- Cover for a gearmotor that stands out from the front of a ball launcher. Returned balls hit it at up to 25 m/s.
- Datum: x from the launcher's centre, v up from the floor of the body behind, w forward from that body's middle plane.
- Mounting face: at w = 38, flat from v = 8 up. Below that its edge is rounded, with a radius of 8 mm. Three 2.9 mm screws come from behind at (±43, 59) and (0, 102).
- Motor: 37 mm diameter, centred at (0, 71), to w = 100. Its plug, at v = 61, reaches w = 107.5, and the lead bends in front of it.
- The motor is rated 8 W, runs in short strokes and needs air.
- A name plate, 53 mm square, is glued on the front.
- Throwing heads above can dip to v = 98, forward of w = 70.
- Needed: 3,000 a year.

The screws stand wide and the motor is narrow, so the cover has two steps. A disc of 108 mm takes the screws and reaches w = 64. From it a box, 75 × 70 mm, runs on to w = 122. That leaves 12 mm inside, in front of the plug, for the lead to turn. The box's top is at v = 94, under the dipping heads.

ABS takes ball hits without cracking, and moulding forms the steps in one piece with 2.5 mm walls. The disc's side has 3° of draft and the box 1°. The disc's lowest 3 mm stand over the rounded edge behind, so a gap of up to 0.6 mm stays open there, far too narrow for a finger. Three posts inside, 7.5 mm across, take the screws from behind, so no head shows in front.

Nine slots on each side, 2 × 24 mm, let the motor's heat out. They lie in the side walls, away from direct hits, and a slide on each side of the mould forms them. The front stays flat for the name plate. A narrower block continues below it.

The model, in build123d:

```python
"""Pod."""

from functools import cache
from math import acos, copysign, cos, radians, tan
from build123d import *

CUT = Mode.SUBTRACT
DRAFT = 1
WALL = 2.5
CORNER = 1.2
PILOT = {2.2: 1.75, 2.9: 2.3, 3.5: 2.8, 4.2: 3.3, 4.8: 3.9}  # holes for thread-forming screws
DIST_DEPTH = 38
POD_V, POD_DISC_D, POD_DISC_W, POD_HALF, POD_H, POD_W = 59, 108, 64, 37.5, 70, 122
POD_VENTS = 9
POD_VENT_PITCH = 4.4
POD_VENT_SPAN = (67, 91)
POD_SCREWS = [(-43, POD_V), (43, POD_V), (0, POD_V + 43)]


def rect(x0, x1, y0, y1, r=0):
    return [(x0, y0, r), (x1, y0, r), (x1, y1, r), (x0, y1, r)]


def centred(x, y, w, h, r=0):
    return rect(x - w / 2, x + w / 2, y - h / 2, y + h / 2, r)


def turns(corners):
    """Each corner with its radius and the directions of the sides that reach and leave it."""
    points = [Vector(x, y) for x, y, _ in corners]
    for k, point in enumerate(points):
        yield point, corners[k][2], (point - points[k - 1]).normalized(), (points[(k + 1) % len(points)] - point).normalized()


def outline(corners):
    """A sketch of straight sides and tangent arcs, from corners (x, y, radius) counter-clockwise."""
    bends = []
    for point, r, come, go in turns(corners):
        half = acos(come.dot(go)) / 2
        reach = r * tan(half)
        bends.append((point - come * reach, point + (go - come).normalized() * (r / cos(half) - r), point + go * reach, r))
    edges = []
    for k, (start, middle, end, r) in enumerate(bends):
        edges.append(Edge.make_line(bends[k - 1][2], start))
        if r:
            edges.append(Edge.make_three_point_arc(start, middle, end))
    return Face(Wire(edges))


def inset(corners, by):
    moved = []
    for point, r, come, go in turns(corners):
        spot = point + Vector(-come.Y - go.Y, come.X + go.X) * (by / (1 + come.dot(go)))
        moved.append((spot.X, spot.Y, r and max(r - copysign(1, come.cross(go).Z) * by, 0.5)))
    return moved


def drafted(corners, z0, z1, draft=DRAFT, edge=0, plane=Plane.XY):
    """A solid that narrows from z0 to z1 by its draft, with its far edge rounded."""
    near = plane.offset(z0) * outline(corners)
    if draft:
        far = plane.offset(z1) * outline(inset(corners, abs(z1 - z0) * tan(radians(draft))))
        solid = Solid.make_loft([near.outer_wire(), far.outer_wire()], ruled=True)
    else:
        solid = Solid.extrude(near, plane.z_dir * (z1 - z0))
    return solid.fillet(edge, edges_at(solid, z1, plane)) if edge else solid


def edges_at(shape, z, plane=Plane.XY):
    return [e for e in shape.edges() if all(abs(plane.to_local_coords(e @ t).Z - z) < 1e-3 for t in (0, 0.5, 1))]


def tapered(at, d, z0, z1, draft=DRAFT, plane=Plane.XY, edge=0):
    """A round post that narrows from z0 to z1, with its far edge rounded."""
    foot = Plane(plane.from_local_coords((*at, z0)), x_dir=plane.x_dir, z_dir=plane.z_dir * copysign(1, z1 - z0))
    high = abs(z1 - z0)
    post = Solid.make_cone(d / 2, d / 2 - high * tan(radians(draft)), high, foot) if draft else Solid.make_cylinder(d / 2, high, foot)
    return post.fillet(edge, edges_at(post, z1, plane)) if edge else post


def pad(corners, z0, z1, draft=DRAFT, edge=0, plane=Plane.XY):
    add(drafted(corners, z0, z1, draft, edge, plane))


def bosses(points, d, z0, z1, draft=DRAFT, plane=Plane.XY, edge=0):
    add([tapered(at, d, z0, z1, draft, plane, edge) for at in points])


def holes(points, d, z0, z1, draft=0, plane=Plane.XY, edge=0):
    add([tapered(at, d, z0, z1, draft, plane, edge) for at in points], mode=CUT)


def blend(builder, r=CORNER, where=lambda middle: True):
    """Rounds the root of what was last added."""
    fillet([root for root in builder.edges(Select.NEW) if where(root @ 0.5)], r)


def pilots(points, screw, z0, z1, plane=Plane.XY):
    """Cored holes for thread-forming screws."""
    holes(points, PILOT[screw] + 0.1, z0, z1, 0.55, plane)


def pod_body(wall=0):
    with BuildPart() as body:
        bosses([(0, POD_V)], POD_DISC_D - 2 * wall, DIST_DEPTH, POD_DISC_W - wall, 3)
        fillet(edges_at(body.part, POD_DISC_W - wall), 3 - wall)
        pad(inset(centred(0, POD_V, 2 * POD_HALF, POD_H, 7), wall), POD_DISC_W - 8, POD_W - wall, edge=3 - wall)
        if not wall:
            blend(body, 1)
        pad(inset(rect(-19, 19, POD_V - 48, POD_V, 5), wall), POD_DISC_W - 8, POD_W - 3 - wall, edge=3 - wall)
        if not wall:
            blend(body, 1)
    return body.part


def pod_vents():
    with BuildSketch(Plane.YZ) as vents:
        with Locations((POD_V, sum(POD_VENT_SPAN) / 2)), GridLocations(POD_VENT_PITCH, 0, POD_VENTS, 1):
            SlotOverall(POD_VENT_SPAN[1] - POD_VENT_SPAN[0], 2, rotation=90)
    return vents.sketch


@cache
def make_pod():
    """The vented cover of the gearmotor."""
    with BuildPart() as pod:
        add(pod_body())
        add(pod_body(WALL), mode=CUT)
        bosses(POD_SCREWS, 7.5, POD_DISC_W - 2, DIST_DEPTH, 0.6)
        pilots(POD_SCREWS, 2.9, DIST_DEPTH, POD_DISC_W - 4)
        extrude(pod_vents(), POD_HALF + 1, both=True, mode=CUT)
    return pod.part


result = make_pod()
```
